- Frame of a pool cleaner head; all else hangs on it. Pool water, sun. 30,000 a year.
- Datum: a point 26 mm above the floor on the disc's vertical axis. The tube's axis rises from it at 45°; stations run along it.
- A valve unit slides in from above and turns on journals of 50.1 mm at 45 to 47 and about 53.5 mm at 207 to 229. It rests on a 58.4 mm washer at 229.
- A nut, thread 63.2/59.5 mm, pitch 4, seats at 211 and pulls with 150 N.
- A soft foot grips a 132 mm round edge, 3 mm high, from 26.5 mm above the floor; its key is 12 x 3.5 mm.
- A 150 g steel block, 32 x 23 x 26.8 mm, sits at 220, 52 mm below the axis. A drop loads it with 400 N downward. An ASA lid, 36.4 x 27.4 x 2.5 mm, is welded by ultrasound over the +y side of its pocket.
- Two housing halves clamp a 3 mm plate on the symmetry plane, with 7 mm spigots 39 and 68 mm forward, 135 and 151 mm above the floor.

The drop decides the structure. 400 N acts 161 mm ahead of the tube's section at the bore's shoulder, so 64 N·m on 5,300 mm³ gives 12 MPa there. The deck that joins tube to flange is worse off. It gets 4.5 mm of thickness and a 2 mm root blend, and two 3 mm keels brace the tube on the flange. I estimate up to 41 MPa against 44 for ASA, so it needs a drop test.

ASA stands the sun. Mould halves part on the symmetry plane and form the outside thread without unscrewing. Two cores draw along the tube, one for the bore and one for the deck's underside.

The bore opens from 50.6 mm at its shoulder to 54.2 mm at the top, which is the long core's draft and leaves the journals about 0.25 mm of radial play. The block's pocket hangs on two ribs, a strut and a web; the upper rib spreads into the nut's stop.

CAD program (build123d, mm):

```python
"""Main body, drawn along its tube: the origin is the datum, z is the station, and +x points forward and down, square to the tube.
Deck, flange, keels and key screws are given in the floor's frame, x forward and z up from the floor; UPRIGHT lays that frame into the tube's.
The cartridge is the valve unit, the inlet plate its lower end, and the shroud the two housing halves."""

import math
from functools import cache
from build123d import *

BASE = (Align.CENTER, Align.CENTER, Align.MIN)
DRAFT = 1  # degrees
CORE_SLOPE = math.tan(math.radians(0.55))  # on long cores
LEAN, AXIS_Z = 45, 26
ALONG = Vector(1, 0, 0).rotate(Axis.Y, -LEAN)
TUBE = Plane((0, 0, AXIS_Z), x_dir=ALONG.rotate(Axis.Y, 90), z_dir=ALONG)
S_SEAT = 44  # the shoulder in the body that keeps the inlet plate in
S_NUT = 211
S_BODY_TOP = 229
FLANGE_R, FLANGE_Z, FLANGE_T = 66, 26.5, 3  # the body's flange
FOOT_KEY_W, FOOT_KEY_DEPTH = 12, 3.5  # a key in the seat and a notch in the flange, on +y, keep the foot's wide slot at the rear
BODY_WALL, BODY_BORE_R, THROAT_R = 2.5, 25.3, 24  # the bore at its shoulder
DECK_R, DECK_Z, DECK_TOP = 58, 32.5, 37.5
DECK_T, ROOT_R = 4.5, 2  # the deck and its blend into the tube bear the whole head's bending
BEVEL_X, BEVEL_R, BEVEL_H = 26, (26, 12), 11.5  # a cone bevels the throat's front lip, and cores out the corner between deck and tube
NECK_R, STOP_R, STOP_T = 30.3, 33.8, 3  # the tube thickens toward the flange that the nut is screwed against
THREAD_R, THREAD_PITCH, THREAD_DEPTH, THREAD_CREST, THREAD_FLANK, THREAD_TURNS = 31.25, 4, 1.85, 0.8, 30, 3
S_THREAD = S_NUT + 3.7
KEY_T, KEY_ROOT_R, KEY_H, KEY_S = 3, 1, 58, (62, 102, 128, 170)  # the shroud's key: its height over the axis, and its corners' stations
KEEL_ROUND = 8  # the front keel's hollow edge
KEELS = [[(-62.5, 29), (20, 29), (32, 102), (-62.5, 31)], [(64, 29), (61, 35), (68, 57), (40, 29)]]  # (x, z); as thick as the key, they brace the tube on the flange behind and in front
HOLDER_S, HOLDER_OFF, HOLDER_L, HOLDER_H, HOLDER_W, HOLDER_ROUND = 220, 52, 40, 31, 36, 8
BRACE_S, BRACE_W, BRACE_T, S_STRUT = (201.8, 209.2), 28, 3, 178  # two ribs, a strut and a web tie the weight holder to the tube
SADDLE_ARC = 100  # the upper rib spreads over this much of the nut's stop
WEIGHT_L = 32
WEIGHT_H = 23
WEIGHT_ROUND = 5
LID_T, LID_STEP, DIRECTOR_H = 2.5, 1.9, 0.4  # the energy director is a 90 degree ridge all round the lid
KEY_SCREWS = [(39, 135), (68, 151)]  # (x, z); they clamp the body's key between the halves
SPIGOT_D = 7
FIT = 0.15


def bore_r(station):
    """The body's bore, which opens toward the nut."""
    return BODY_BORE_R + (station - S_SEAT) * CORE_SLOPE


def tube_r(station):
    """The body's outside, between its deck and the nut's stop."""
    low = BODY_BORE_R + BODY_WALL
    return low + (NECK_R - low) * (station - S_SEAT) / (S_NUT - STOP_T - S_SEAT)


def outline(points, plane=Plane.XZ, radius=0, corners=None):
    """A closed polygon on the plane; the radius rounds all its corners, or those whose numbers are listed."""
    with BuildSketch(plane) as sketch:
        with BuildLine():
            Polyline(*points, close=True)
        make_face()
        if radius:
            chosen = points if corners is None else [points[k] for k in corners]
            fillet([sketch.vertices().sort_by_distance((*p, 0))[0] for p in chosen], radius)
    return sketch.sketch


def pad(length, height, radius, plane):
    with BuildSketch(plane) as sketch:
        RectangleRounded(length, height, radius)
    return sketch.sketch


def foot_key(play=0):
    """The key's plan on the underside of the body's flange, or with play the notch's."""
    half, tip = FOOT_KEY_W / 2 + play, FLANGE_R - FOOT_KEY_DEPTH - play
    return outline([(0.3 - half, tip), (half - 0.3, tip), (half, FLANGE_R + 1), (-half, FLANGE_R + 1)], Plane.XY.offset(FLANGE_Z), 1, corners=(0, 1))


UPRIGHT = TUBE.location.inverse()
HOLDER = Plane((HOLDER_OFF, 0, HOLDER_S), x_dir=(0, 0, 1), z_dir=(0, 1, 0))
WEIGHT_Y, LID_Y = BODY_WALL - HOLDER_W / 2, HOLDER_W / 2 - LID_T


def thread_rib(root, crest, start, turns=THREAD_TURNS):
    """A right-hand 60 degree rib about Z, from the height start, in half turns; its foot sinks into the wall."""
    foot = root - 0.4
    half = THREAD_CREST / 2 + (crest - foot) * math.tan(math.radians(THREAD_FLANK))
    with BuildPart() as rib:
        with BuildLine() as path:
            Helix(THREAD_PITCH, THREAD_PITCH / 2, root)
        sweep(outline([(foot, -half), (crest, -THREAD_CREST / 2), (crest, THREAD_CREST / 2), (foot, half)]), path.line, is_frenet=True)
    return [Pos(0, 0, start + k * THREAD_PITCH / 2) * Rot(0, 0, 180 * k) * rib.part for k in range(round(2 * turns))]


def body_bore():
    """Throat, shoulder and cartridge bore."""
    start, top = -30, S_BODY_TOP + 0.6
    with BuildPart() as bore:
        revolve(outline([(0, start), (THROAT_R - (S_SEAT - start) * CORE_SLOPE, start), (THROAT_R, S_SEAT), (BODY_BORE_R, S_SEAT), (bore_r(top - 1), top - 1), (bore_r(top) + 1, top), (0, top)]))
    return bore.part


def inlet_cavity(reach=FLANGE_R + 10):
    """The room under the body's deck."""
    with BuildPart() as cavity:
        revolve(outline([(0, -reach), (reach, -reach), (reach, FLANGE_Z), (DECK_R + 3, FLANGE_Z), (DECK_R - 2, DECK_Z - DECK_T), (0, DECK_TOP - DECK_T)]))
        with Locations((BEVEL_X, 0, FLANGE_Z)):
            Cone(*BEVEL_R, BEVEL_H, align=BASE)
    return UPRIGHT * cavity.part


def lid_outline(plane, play=0):
    grow = LID_STEP + 0.3 + play
    return pad(WEIGHT_L + 2 * grow, WEIGHT_H + 2 * grow, WEIGHT_ROUND + grow, plane)


def weight_pocket():
    """Open toward +y, with a step for the lid."""
    with BuildPart() as pocket:
        extrude(pad(WEIGHT_L + 0.6, WEIGHT_H + 0.6, WEIGHT_ROUND, HOLDER.offset(WEIGHT_Y)), HOLDER_W, taper=-0.6)
        extrude(lid_outline(HOLDER.offset(LID_Y - DIRECTOR_H), 0.1), LID_T + 1)
    return pocket.part


def strut_line():
    """From inside the tube's wall to the holder's outer corner."""
    return Vector(BODY_BORE_R - 4, 0, S_STRUT - 5), Vector(HOLDER_OFF + HOLDER_H / 2 - HOLDER_ROUND + 1, 0, HOLDER_S - HOLDER_L / 2 + 2)


def saddle():
    """The holder's upper rib, which flares into the nut's stop."""
    wing, face = Vector(STOP_R - 0.3, 0).rotate(Axis.Z, SADDLE_ARC / 2), HOLDER_OFF - HOLDER_H / 2 + 2
    inside, half = wing.X - 6, HOLDER_W / 2 - 4
    middle = Plane(((inside + face + 2) / 2, 0, BRACE_S[1]), HOLDER.x_dir, HOLDER.z_dir)
    with BuildPart() as rib:
        extrude(pad(BRACE_T, face + 2 - inside, 1, middle), wing.Y + 1, both=True, taper=0.6)
        plan = [(wing.X - 2, -wing.Y), (wing.X, -wing.Y), (face, -half), (face, half), (wing.X, wing.Y), (wing.X - 2, wing.Y)]
        extrude(outline(plan, Plane.XY.offset(BRACE_S[1])), BRACE_T, both=True, mode=Mode.INTERSECT)
    return rib.part


@cache
def body_skin():
    """The body before it is cored."""
    root = THREAD_R - THREAD_DEPTH
    with BuildPart() as deck:
        revolve(outline([(0, FLANGE_Z - 1), (FLANGE_R - 1.8, FLANGE_Z - 1), (FLANGE_R, FLANGE_Z + 0.8), (FLANGE_R, FLANGE_Z + FLANGE_T), (DECK_R + 4, FLANGE_Z + FLANGE_T + 0.4),
                         (DECK_R, DECK_Z), (0, DECK_TOP)]))
        extrude(foot_key(FIT), 2 * FLANGE_T, both=True, mode=Mode.SUBTRACT)
    with BuildPart() as holder:
        extrude(pad(HOLDER_L, HOLDER_H, HOLDER_ROUND, HOLDER), HOLDER_W / 2, both=True, taper=0.6)
        fillet(holder.faces().sort_by(Axis.Y)[0].edges(), 4)
    with BuildPart() as skin:
        # Tube with the nut's stop and thread, on a deck whose flange the foot grips
        stop = S_NUT - STOP_T
        revolve(outline([(0, -24), (THROAT_R + BODY_WALL, -24), (tube_r(S_SEAT), S_SEAT), (NECK_R, stop), (STOP_R, stop + 0.6), (STOP_R, S_NUT), (root, S_NUT),
                         (root, S_BODY_TOP - 0.4), (root - 0.4, S_BODY_TOP), (0, S_BODY_TOP)], radius=1, corners=(3, 6)))
        add(thread_rib(root, THREAD_R, S_THREAD))
        add(UPRIGHT * deck.part)
        on_deck = lambda p: DECK_Z < p.Z < DECK_TOP and math.hypot(p.X, p.Y) < DECK_R - 5
        fillet([e for e in skin.edges().filter_by(GeomType.BSPLINE) if all(on_deck(TUBE.from_local_coords(e @ t)) for t in (0, 0.5, 1))], ROOT_R)
        # Keels and key; two of the shroud's bosses pass through the key
        for points in KEELS:
            extrude(UPRIGHT * outline(points, radius=KEEL_ROUND, corners=(1,)), KEY_T / 2, both=True)
        heights = (BODY_BORE_R, KEY_H, KEY_H, BODY_BORE_R)
        extrude(outline([(-high, station) for high, station in zip(heights, KEY_S)], radius=5, corners=(1, 2)), KEY_T / 2, both=True)
        on_flank = lambda e: all(abs(abs((e @ t).Y) - KEY_T / 2) < 0.01 for t in (0, 0.5, 1))
        fillet([e for e in skin.edges() if on_flank(e) and e.geom_type not in (GeomType.LINE, GeomType.CIRCLE)], KEY_ROOT_R)
        with Locations(*[UPRIGHT * Plane.XZ.location * Pos(x, z) for x, z in KEY_SCREWS]):
            Cylinder(SPIGOT_D / 2 + FIT, 2 * KEY_T, mode=Mode.SUBTRACT)
        # Weight holder under the nut, on two ribs, a strut and a web
        add(holder.part)
        inside, face = BODY_BORE_R - 4, HOLDER_OFF - HOLDER_H / 2
        add(saddle())
        middle = Plane(((inside + face + HOLDER_ROUND) / 2, 0, BRACE_S[0]), HOLDER.x_dir, HOLDER.z_dir)
        extrude(pad(BRACE_T, face + HOLDER_ROUND - inside, 1, middle), BRACE_W / 2, both=True, taper=DRAFT)
        foot, head = strut_line()
        middle = Plane((foot + head) / 2, x_dir=head - foot, z_dir=HOLDER.z_dir)
        extrude(pad((head - foot).length, BRACE_T, 1, middle), BRACE_W / 2, both=True, taper=DRAFT)
        web = [(foot.X + 1, foot.Z + 1), (foot.X + 1, BRACE_S[1]), (face + 1.5, BRACE_S[1]), (face + 6, BRACE_S[0]), (head.X - 2, head.Z - 1)]
        extrude(outline(web), BRACE_T / 2, both=True)
    return skin.part


with BuildPart() as body:
    add(body_skin())
    for room in (inlet_cavity(), body_bore(), weight_pocket()):
        add(room, mode=Mode.SUBTRACT)

result = body.part
```
